Ten lengthwise members of an open wafer rack end on this plate, which holds them square and in line. Taking mm from the rack's middle plane and up from the bench, they are combs of 25 × 12 section centred at (±49, 96.5) and (±49, 61), standing upright, and at (±32.5, 24.5), inclined 43°; and rods 5 across at (±52.5, 39.55) and (±33.5, 2.5). Every comb end has two M2 threads 10 apart on its long centreline, every rod end one. Two side flanges clamp over the plate's outer face, each with an M2 screw at (±48, 106.5). A hand may squeeze the rack's top with 100 N, half of which reaches this end. The rack is baked at 550 °C and washed in water and isopropanol, which must flow through its ends. Yearly need: 300.

Flow and mass call for a frame instead of a full sheet. It is laser-cut from 316 stainless, and its edges are then milled. The flanges span the plate's thickness, so both faces are skimmed equally to 3 mm.

Posts 12 mm wide follow the upright combs. A crossbar 9.5 mm high ties them and leaves only 28 mm of each free above it, so half the grip, 50 N at 106.5 mm, gives 50 × 25.5 ÷ 72 mm³ = 18 MPa there. An 11 mm tie joins the legs. The window between them has 4 mm corners. The legs end round, flush with the foot rods.

Sixteen countersunk holes keep the screw heads flush. The two flange screws get threads tapped through the plate.

The part in build123d (millimetres):

```python
"""Cover plate, lying on its inner face: X runs across from the rack's middle plane, Y up from the bench.

Names in _Y hold places across, drawn along X; names in _Z hold heights, drawn along Y.
"""

from math import cos, radians, sin, tan
from build123d import *

WIDTH, HEIGHT = 110, 109
COMB_W, COMB_T = 25, 12
EDGE_BREAK = 0.2
MIDDLE_Z = 61
LOWER_Y, LOWER_Z, LOWER_TILT = 32.5, 24.5, 43
COMB_SCREW_PITCH = 10
PLATE_T, SLOPE = 3, 45
TIE_BOTTOM, TIE_TOP = 8.5, 19.5
CROSSBAR_BOTTOM, CROSSBAR_TOP = 71.5, 81
WINDOW_R, LEG_R = 4, 5
ROD_D, FOOT_Y = 5, 33.5
FLANGE_T = 5
END_SCREW_Y = 48
SCREW_D = 2
CLEAR_D = 2.4
SINK_D, SINK_RIM = 4, 0.2
COS, TAN = cos(radians(SLOPE)), tan(radians(SLOPE))
OUTER_Y = WIDTH / 2
INNER_Y = OUTER_Y - COMB_T
COMB_Y = OUTER_Y - COMB_T / 2
FLANGE_Z = HEIGHT - FLANGE_T / 2
LEG_Y = FOOT_Y + ROD_D / 2


def slope_z(y, out):
    """Height at y of an end plate's outer (out = 1) or inner (out = -1) sloping edge."""
    return LOWER_Z + (y - LOWER_Y) * TAN - out * COMB_T / 2 / COS


COMBS = [(COMB_Y, HEIGHT - COMB_W / 2, 90), (COMB_Y, MIDDLE_Z, 90), (LOWER_Y, LOWER_Z, LOWER_TILT)]
RODS = [(OUTER_Y - ROD_D / 2, slope_z(OUTER_Y, 1) + ROD_D / 2 * tan(radians(45 - SLOPE / 2))), (FOOT_Y, ROD_D / 2)]
SIDE_HOLES = [(y + s * cos(radians(a)), z + s * sin(radians(a)))
              for y, z, a in COMBS for s in (COMB_SCREW_PITCH / 2, -COMB_SCREW_PITCH / 2)] + RODS
PLATE_HOLES = SIDE_HOLES + [(-y, z) for y, z in reversed(SIDE_HOLES)]
PLATE_TAPS = [(s * END_SCREW_Y, FLANGE_Z) for s in (-1, 1)]


def at_heights(sketch, *heights):
    """A sketch's corners at these heights."""
    return [v for v in sketch.vertices() if any(abs(v.Y - h) < 1e-4 for h in heights)]


def plate_profile(crossbar):
    """Posts, slopes, tie and legs of an end plate, flush with the combs and rods."""
    knee, hip, inner_knee = slope_z(OUTER_Y, 1), slope_z(LEG_Y, 1), slope_z(INNER_Y, -1)
    with BuildSketch() as profile:
        Polygon((0, TIE_BOTTOM), (LEG_Y - ROD_D, TIE_BOTTOM), (LEG_Y - ROD_D, ROD_D / 2), (LEG_Y, ROD_D / 2),
                (LEG_Y, hip), (OUTER_Y, knee), (OUTER_Y, HEIGHT), (0, HEIGHT), align=None)
        mirror(about=Plane.YZ)
        fillet(at_heights(profile, TIE_BOTTOM, hip), LEG_R)
        fillet(at_heights(profile, knee), ROD_D / 2)
        with Locations((-FOOT_Y, ROD_D / 2), (FOOT_Y, ROD_D / 2)):
            Circle(ROD_D / 2)
        with BuildSketch(mode=Mode.SUBTRACT) as opening:
            Polygon((0, TIE_TOP), (INNER_Y - (inner_knee - TIE_TOP) / TAN, TIE_TOP), (INNER_Y, inner_knee),
                    (INNER_Y, HEIGHT), (0, HEIGHT), align=None)
            mirror(about=Plane.YZ)
            if crossbar:
                with Locations((0, CROSSBAR_BOTTOM)):
                    Rectangle(WIDTH, CROSSBAR_TOP - CROSSBAR_BOTTOM, align=(Align.CENTER, Align.MIN), mode=Mode.SUBTRACT)
            fillet(at_heights(opening, TIE_TOP, inner_knee, CROSSBAR_BOTTOM, CROSSBAR_TOP), WINDOW_R)
    return profile.sketch


def plate_holes():
    """Countersunk holes for the combs and rods, tapped holes for the flanges."""
    with Locations(Pos(Z=PLATE_T - SINK_RIM)), Locations(*PLATE_HOLES):
        CounterSinkHole(CLEAR_D / 2, SINK_D / 2, PLATE_T, 90)
    with Locations(*PLATE_TAPS):
        Hole(SCREW_D / 2)


with BuildPart() as plate:
    extrude(plate_profile(crossbar=True), PLATE_T, dir=(0, 0, 1))
    chamfer(plate.edges().group_by(Axis.Z)[-1], EDGE_BREAK)
    plate_holes()

result = plate.part
```
